- Hard core and bearing of a small free roller in a toy car's wheel. There are 36 in a car, so 7,200,000 a year.
- Datum: the roller's middle.
- Tyre: soft plastic, Shore 90 A, 19.2 mm long, 10 mm outside. Its bore is barrelled: 8.3 mm in the middle, 6.7 at the ends. It is stretched on by hand and must stay put without glue.
- Bearings: two blind ball seats in ABS, 2.6 mm across, 24.4 mm apart from bottom to bottom. They take side load and thrust.
- Load: up to 25 N, at worst all on one end, when a child leans on the car.
- Dusty floors and damp rooms; no oil.

With 36 in every car, a steel pin and a separate core would double the handling. One nylon moulding does both, and runs dry in ABS seats.

The ends are 2.4 mm trunnions with round tips, so one shape takes side load and thrust. With 25 N on one end, the root sees 25 N x 1.14 mm / 1.36 mm³ = 21 MPa, which damp nylon bears.

Nylon swells. The spindle is 24.0 mm long. In ordinary room air it grows by 0.7%, or 0.17 mm; in a damp room, at 80% humidity, by some 1.3%, or 0.31 mm, so about 0.09 mm of the 0.4 mm end play remains.

The body is a barrel 0.03 mm larger in radius than the tyre's bore. Its thick middle keeps the tyre from creeping off, so no glue is needed.

A solid barrel would sink and cool slowly. Four ribs 0.75 mm thick and two thin end discs give the same outline. The mould parts along the axis, through two of the ribs, and the gate on a rib is hidden by the tyre.

CAD program (CadQuery, mm):

```python
"""Roller spindle."""

import math
import cadquery as cq

DRAFT = 0.6
ROLLER_L = 19.2
ROLLER_R = 5
TYRE_BORE, TYRE_WAIST, TYRE_GRIP = 3.35, 4.15, 0.03  # inside radii of the Shore 90 A tyre, at its ends and its middle
SPINDLE_RIB = 0.75
TRUNNION_D = 2.4
TRUNNION_AT = 10.8


def lean(height, draft=DRAFT):
    return abs(height) * math.tan(math.radians(draft))


def turned(*profile):
    """A solid of revolution about z from points (radius, z)."""
    return cq.Workplane("XZ").polyline(profile).close().revolve(360, (0, 0), (0, 1))


def make_roller_spindle():
    """Four ribs and two end discs carry the tyre; ball trunnions take its load and its thrust."""
    end, r, half = ROLLER_L / 2, TRUNNION_D / 2, SPINDLE_RIB / 2
    k = r * math.sqrt(0.5)
    barrel = (
        cq.Workplane("XZ")
        .moveTo(0, -TRUNNION_AT - r)
        .threePointArc((k, -TRUNNION_AT - k), (r, -TRUNNION_AT))
        .lineTo(r, -end - 0.06)
        .lineTo(TYRE_BORE + TYRE_GRIP, -end)
        .threePointArc((TYRE_WAIST + TYRE_GRIP, 0), (TYRE_BORE + TYRE_GRIP, end))
        .lineTo(r, end + 0.06)
        .lineTo(r, TRUNNION_AT)
        .threePointArc((k, TRUNNION_AT + k), (0, TRUNNION_AT + r))
        .close()
        .revolve(360, (0, 0), (0, 1))
    )
    inner, outer = end - SPINDLE_RIB - 0.1, end - SPINDLE_RIB + 0.05
    between_discs = turned((0, -inner), (ROLLER_R, -outer), (ROLLER_R, outer), (0, inner))
    pocket = (
        cq.Workplane("XY", origin=(0, 0, -end))
        .polyline([(half + lean(ROLLER_R), half), (ROLLER_R, half), (ROLLER_R, ROLLER_R), (half, ROLLER_R)])
        .close()
        .extrude(ROLLER_L)
        .intersect(between_discs)
    )
    pockets = pocket.mirror("YZ", union=True)
    return barrel.cut(pockets).cut(pockets.rotate((0, 0, 0), (0, 0, 1), 180))


result = make_roller_spindle()
```
